- Takes a servo motor's torque to the gear that bends a robot's wrist.
- Datum: the motor's flange face, on its axis. The motor's spigot, 110 mm across, stands 3 mm up from it.
- Motor shaft: 22 mm across, ends at 24 mm. It has a 6 × 6 × 18 mm key sunk 3.5 mm, and an M6 thread in its end.
- Driven wheel: 56 teeth, module 2, straight, on an axis 90 mm away. Its teeth lie from 51 to 63 mm.
- The motor goes in with this part on its shaft, through a 110 mm bore.
- Another gear, 104 mm across, turns on the driven wheel's axis from 21 to 33 mm.
- Torque 11.5 Nm, 28 Nm at peak, both ways, at up to 3,900 rpm, in grease.
- It must come off the shaft again for service.
- 40 a year.

The teeth have to stand far beyond a short shaft. At 90 mm centres and module 2, the pinion gets 90 − 56 = 34 teeth. They run from 50 to 64 mm, 1 mm past the wheel on each side, so small errors in length don't narrow the contact.

Back to the motor I use a plain hub of 36 mm. It clears the other gear by 20 mm and leaves 4.2 mm of wall over the keyway. The 72 mm tip circle passes easily through the motor's bore.

The 22 mm bore ends where the shaft does. Beyond it an 8 mm floor takes an M6 screw into the shaft's end. The screw's head sits in a 12 mm hole through the teeth, and undoing it frees the pinion.

If the keyway and the ground bore ended square against that floor, the slotting tool and the grinding wheel would have no run-out. So the bore has a turned groove at its end, 29 mm across and from 21 to 24 mm. It clears the keyway's corners, which lie 28.2 mm across, and leaves 3.5 mm of wall. With the key midway along the bore, its straight sides lie from 8 to 20 mm, so the groove takes nothing from them.

At 28 Nm the teeth carry 28 / 0.034 = 824 N, or about 90 MPa at the root. The torque reverses constantly, so I choose 16MnCr5, hobbed and case-hardened, with a ground bore.

The model, in CadQuery:

```python
"""B pinion."""

import math
import cadquery as cq


def polar(radius, angle):
    return radius * math.cos(math.radians(angle)), radius * math.sin(math.radians(angle))


CLEAR = {4: 4.5, 5: 5.5, 6: 6.6, 8: 9, 10: 11, 12: 13.5, 16: 17.5, 20: 22}  # ISO 273
wide, high, sunk = 6, 6, 3.5
KEY_ROOM = 0.3
BACKLASH = 0.04  # modules off each tooth; teeth are hobbed and case-hardened, and their flanks aren't ground
LEAD_IN = 0.5
shaft, reach, end_screw = 22, 24, 6
HUB_START = 4
HUB_FLOOR = 8
BORE_RELIEF = (29, 3)  # across and wide: run-out for the slotting tool and the grinding wheel
module, teeth, hub, start, end = 2, 34, 36, 50, 64


def flank(module, teeth):
    """(radius, half angle) up one involute flank of 20 degrees."""
    pitch, pressure = module * teeth / 2, math.radians(20)
    base, root = pitch * math.cos(pressure), pitch - 1.25 * module
    radii = [root] + [base + (pitch + module - base) * share for share in (0, 0.4, 1)]
    half = math.pi / 2 / teeth - BACKLASH / 2 * module / pitch + math.tan(pressure) - pressure
    rolled = [math.acos(min(base / r, 1)) for r in radii]
    return [(r, math.degrees(half - math.tan(angle) + angle)) for r, angle in zip(radii, rolled)]


def gear(module, teeth, start, end):
    """Involute teeth about z; the first points along x."""
    steps = flank(module, teeth)
    section = cq.Workplane("XY", origin=(0, 0, start))
    for k in range(teeth):
        up, down = ([polar(r, 360 * k / teeth + way * a) for r, a in steps] for way in (-1, 1))
        section = section.lineTo(*up[0]) if k else section.moveTo(*up[0])
        section = (
            section.lineTo(*up[1])
            .threePointArc(up[2], up[3])
            .lineTo(*down[3])
            .threePointArc(down[2], down[1])
            .lineTo(*down[0])
        )
    return section.close().extrude(end - start)


# z from the motor's flange: a hub over the shaft, drawn on by a screw in the shaft's end
body = (
    cq.Workplane("XY", origin=(0, 0, HUB_START))
    .circle(hub / 2)
    .extrude(start - HUB_START)
    .union(gear(module, teeth, start, end))
)

body = (
    body.faces(">Z")
    .workplane(origin=(0, 0, end))
    .cboreHole(CLEAR[end_screw], 2 * end_screw, end - reach - HUB_FLOOR)
)

bore = (
    cq.Workplane("XY", origin=(0, 0, HUB_START))
    .circle(shaft / 2)
    .extrude(reach - HUB_START)
)
body = body.cut(bore).faces("<Z").edges().chamfer(LEAD_IN)

# the ground bore ends at the groove
relief = (
    cq.Workplane("XY", origin=(0, 0, reach - BORE_RELIEF[1]))
    .circle(BORE_RELIEF[0] / 2)
    .extrude(BORE_RELIEF[1])
)

keyway_top = shaft / 2 - sunk + high + KEY_ROOM
keyway = (
    cq.Workplane("XY", origin=(0, 0, HUB_START))
    .center(keyway_top / 2, 0)
    .rect(keyway_top, wide)
    .extrude(reach - HUB_START)
)

result = body.cut(relief).cut(keyway)
```
